The right boom of our drone needs its outer shell, 150 a year. A carbon tube, 20 × 30, runs inside and carries all flight loads but the tail's pull along the boom, which the shell takes. The shell gives a smooth outside, covers wires and motor controllers, and gets gripped by hand.

Datum: the boom's axis, level with the wing's leading edge at the aircraft's middle (at the boom that edge lies 16 further aft); aft is positive. Lift motors of 82 diameter stand at −441 and +665, leaning 9° outward. Each sits on a 64 mm plate, fixed to the tube, whose top is 19 above the axis. Under each motor a cooling plate, 41 × 92 and set 1.5 outward of the motor's axis, closes the underside 37 below the axis and must come out.

The wing stub is bonded on top from 19 to 316, on a plane that falls from 46 to 30 above the axis. Through it pass a 24 mm wire duct at 159, and two tube hangers at 103 and 205 that need 40 mm holes. At the rear, a metal sleeve of 51.3 is bonded in over 60, ending at 835. It carries the tail, and slides on the tube's end.

The shell must not strain the tube between −10 and +40 °C.

I want one closed skin, 1.4 m long, with no seam to glue. Blow moulding gives that, and a neck that is round inside and out for the sleeve. ASA stands weather. With the tube taking the other loads, a 1.2 wall is enough for air, hands and the tail's pull: even 100 N puts only 0.7 N/mm² on the 150 mm² of wall beside a motor's openings.

The boom is 56 wide and 68 high. At each motor it swells into a round seat of 84, sunk 15 below the boom's top, so the motor stands partly within its outline. Below each seat a port of 42 × 96 passes the controller on its plate.

Plastic shrinks far more than carbon. From the stub's middle to the front motor is about 608 mm, so 30 K moves the shell 1.6 mm there. I therefore bond it firmly at the wing, and open each seat to 74 round the 64 mm plate. The 5 mm gap takes a soft sealant that lets the shell slide. The neck moves 1.8 mm, and its sleeve slides on the tube.

The top rises to meet the stub's plane, between shoulders that lean back at 45°. The openings are cut after blowing.

The part in CadQuery (millimetres):

```python
"""Right boom. The origin is the datum, and y runs aft; z runs along the lift axes, which lean 9 degrees outward from upright."""

import math
import cadquery as cq

BOOM_WALL = 1.2
WING_Z = 373
INCIDENCE = 3
BOOM_X = 505
SPARS = [(102, 12.5), (204, 10.5)]  # y and z of the wing's main and rear tubes, one over each tube hanger
LOOM_Y = 159
BOOM_Z = 315
BOOM = [(-492, 28, -35, 33, (2.5, 2.8)), (-440, 28, -35, 34, (2.8, 3)), (-350, 28, -35, 33, (3, 3)), (-120, 28, -35, 33, (3, 3)), (-60, 28, -35, 36, (3.4, 3)), (-20, 28, -35, 45, (4, 3)), (17, 28, -35, 59, (4.5, 3)),
        (70, 28, -35, 69, (4.5, 3)), (238, 28, -35, 57, (4.5, 3)), (317, 28, -34, 41, (4, 3)), (396, 28, -34, 33, (3, 3)), (600, 28, -34, 33, (3, 3)), (665, 28, -34, 34, (2.8, 3)), (712, 28, -33, 34, (2.4, 2.6)),
        (770, 27, -27, 27, (2, 2)), (860, 27, -27, 27, (2, 2))]
BOOM_ENDS = dict(start=(68, 0.85), mid=0)
ROTOR_Y, ROTOR_LEAN = (-441, 665), 9  # the lift axes lean outward
SEAT_Z, SEAT_LONG, SEAT_D, NOTCH_R = 19, 87, 84, 3
SEAT_CONE = (24, -14)  # radius and height at which the platform's underside has sunk into the boom
ESC_PORT, ESC_PORT_X, ESC_PORT_Z = (42, 96), 1.5, -37  # width, length
SADDLE_HOLE = 40
PYLON_Y, PYLON_DROP, PYLON_RAMP = (19, 316), 11, 45  # the flat on which the wing stub is bonded, in the wing's frame
COLLAR_Y = 841
BOOM_END = COLLAR_Y - 6
SEAT_HOLE = 74
WING = cq.Location((0, 0, WING_Z), (1, 0, 0), -INCIDENCE)
ROTORS = cq.Location((BOOM_X, 0, BOOM_Z), (0, 1, 0), ROTOR_LEAN)
WING_FROM_ROTORS = ROTORS.inverse * WING


def about(middle, half):
    return middle - half, middle + half


def hoop(y, half, z0, z1, fullness, mid):
    """The outline across the boom at y, starting at the top. Fullness 2 is an ellipse, 4 a rounded square."""
    def point(degrees):
        c, s = (round(f(math.radians(degrees)), 9) for f in (math.cos, math.sin))
        power, high = (fullness[0], z1 - mid) if s > 0 else (fullness[1], mid - z0)
        reach = (abs(c) ** power + abs(s) ** power) ** (-1 / power)
        return cq.Vector(half * c * reach, y, mid + high * s * reach)

    points = [point(90 + 360 * k / 28) for k in range(29)]
    way = (point(90.5) - point(89.5)) * (360 / 28)
    return cq.Wire.assembleEdges([cq.Edge.makeSpline(points, tangents=[way, way], parameters=list(range(29)), scale=False)])


def snout(row, depth, blunt):
    """Rows that close an end over depth beyond the given row: a parabola (blunt 0) to an ellipse (1)."""
    y, half, z0, z1, fullness, mid = row
    out = []
    for d in (0.008, 0.03, 0.07, 0.13, 0.22, 0.35, 0.52, 0.74):
        k = math.sqrt(d * (1 + blunt * (1 - d)))
        out.append((y - depth * (1 - d), half * k, mid + (z0 - mid) * k, mid + (z1 - mid) * k, tuple(2 + (n - 2) * d for n in fullness), mid))
    return out


def even(rows, step):
    """Rows at even steps, on curves that pass through the given ones and never overshoot them."""
    table = [(*r[:4], *r[4], r[5]) for r in rows]
    runs = [math.hypot(b[0] - a[0], 1.6 * max(abs(v - u) for u, v in zip(a[1:4], b[1:4]))) for a, b in zip(table, table[1:])]
    rates = [[(v - u) / h for u, v in zip(a, b)] for a, b, h in zip(table, table[1:], runs)]
    slopes = [rates[0], *([2 * p * q / (p + q) if p * q > 0 else 0 for p, q in zip(a, b)] for a, b in zip(rates, rates[1:])), rates[-1]]
    out, count = [], round(sum(runs) / step)
    for i in range(count + 1):
        s, k = i * sum(runs) / count, 0
        while k < len(runs) - 1 and s > runs[k]:
            s, k = s - runs[k], k + 1
        t, h = s / runs[k], runs[k]
        r = [(1 + 2 * t) * (1 - t) ** 2 * a + t * (1 - t) ** 2 * h * p + t * t * (3 - 2 * t) * b + t * t * (t - 1) * h * q for a, b, p, q in zip(table[k], table[k + 1], slopes[k], slopes[k + 1])]
        out.append((*r[:4], (r[4], r[5]), r[6]))
    return out


def stations(rows, wall, start, mid, step=20):
    """The rows of a body, or of the room inside its wall. mid is the height of the widest line."""
    rows = [(*r, mid) for r in rows]
    rows = even([*snout(rows[0], *start), *rows], step)
    out = []
    for k, r in enumerate(rows):
        a, b = rows[max(k - 1, 0)], rows[min(k + 1, len(rows) - 1)]
        slopes = [way * (b[i] - a[i]) / (b[0] - a[0]) for i, way in ((1, 1), (2, -1), (3, 1))]
        mean = (2 * slopes[0] + slopes[1] + slopes[2]) / 4
        shift = wall * mean / math.hypot(1, mean)
        side, under, over = (wall * math.hypot(1, s) - shift * s for s in slopes)
        size = (2 * r[1] + r[3] - r[2]) / 4
        fullness = tuple(1 / (1 - math.log2((size * 2 ** (1 - 1 / n) - math.sqrt(2) * wall) / (size - wall))) for n in r[4])  # keeps the wall even round the shoulders
        out.append((r[0] + shift, r[1] - side, r[2] + under, r[3] - over, fullness, r[5]))
    return out


def boom(wall=0.0):
    return cq.Workplane(obj=cq.Solid.makeLoft([hoop(*r) for r in stations(BOOM, wall, **BOOM_ENDS)]))


def notch(ys, z, ramp, grow=0.0):
    """A flat across a boom, between shoulders that lean back by ramp."""
    lean, high = math.radians(ramp), 40
    foot, run = grow * (1 / math.cos(lean) - math.tan(lean)), (high + grow) * math.tan(lean)
    return (
        cq.Workplane("YZ", origin=(-BOOM_X - 100, 0, 0))
        .polyline([(ys[0] - foot, z - grow), (ys[1] + foot, z - grow), (ys[1] + foot + run, z + high), (ys[0] - foot - run, z + high)])
        .close()
        .extrude(2 * (BOOM_X + 100))
        .edges("|X and <Z")
        .fillet(NOTCH_R + grow)
    )


def port_size(z, wall):
    """Length and width of the mouth of a controller's port at height z; its sides and ends flare upward."""
    wide, long = (size + 2 * ((z - ESC_PORT_Z) * math.tan(math.radians(flare)) + (BOOM_WALL - wall) / math.cos(math.radians(flare))) for size, flare in zip(ESC_PORT, (10, 33)))
    return long, wide


def boom_form(wall, below=0.0):
    """The boom with its motor seats, controller ports and pylon flat, in the rotors' frame; with a wall, the room inside."""
    form = boom(wall).rotate((0, 0, 0), (0, 1, 0), -ROTOR_LEAN)
    edge, (core, foot) = SEAT_D / 2 - wall, SEAT_CONE
    low, high = ESC_PORT_Z - below, ESC_PORT_Z + 17
    for y in ROTOR_Y:
        seat = (
            cq.Workplane("XZ", origin=(0, y, 0))
            .polyline([(0, foot), (core - wall, foot), (edge, SEAT_Z - 3 + wall / 4), (edge - 1.2 * wall, SEAT_Z + 1), (0, SEAT_Z + 1)])
            .close()
            .revolve(360, (0, 0, 0), (0, 1, 0))
        )
        port = (
            cq.Workplane("XY", origin=(ESC_PORT_X, y, low))
            .slot2D(*port_size(low, wall), 90)
            .workplane(offset=high - low)
            .slot2D(*port_size(high, wall), 90)
            .loft(ruled=True)
        )
        form = form.union(seat).union(port).cut(notch(about(y, SEAT_LONG / 2), SEAT_Z, 14, wall))
    return form.cut(cq.Workplane(obj=notch(PYLON_Y, -PYLON_DROP, PYLON_RAMP, wall).val().moved(WING_FROM_ROTORS)))


def boom_hole(d, y):
    """A hole through the pylon flat, square to the wing."""
    hole = cq.Workplane("XY", origin=(BOOM_X, y, 2 - PYLON_DROP)).circle(d / 2).extrude(-18)
    return cq.Workplane(obj=hole.val().moved(WING_FROM_ROTORS))


def make_left_boom():
    beyond = cq.Workplane("XY", origin=(0, BOOM_END, 0)).box(400, 400, 400, centered=(True, False, True))
    shell = boom_form(0).cut(beyond).cut(boom_form(BOOM_WALL, 1))

    # the wire duct and the tube hangers
    shell = shell.cut(boom_hole(24, LOOM_Y))
    for y, z in SPARS:
        shell = shell.cut(boom_hole(SADDLE_HOLE, y + (z + PYLON_DROP) * math.tan(math.radians(INCIDENCE))))

    for y in ROTOR_Y:
        shell = shell.cut(cq.Workplane("XY", origin=(0, y, SEAT_Z + 1)).circle(SEAT_HOLE / 2).extrude(-4))
    return shell


part = make_left_boom()

result = part.mirror("YZ")
```
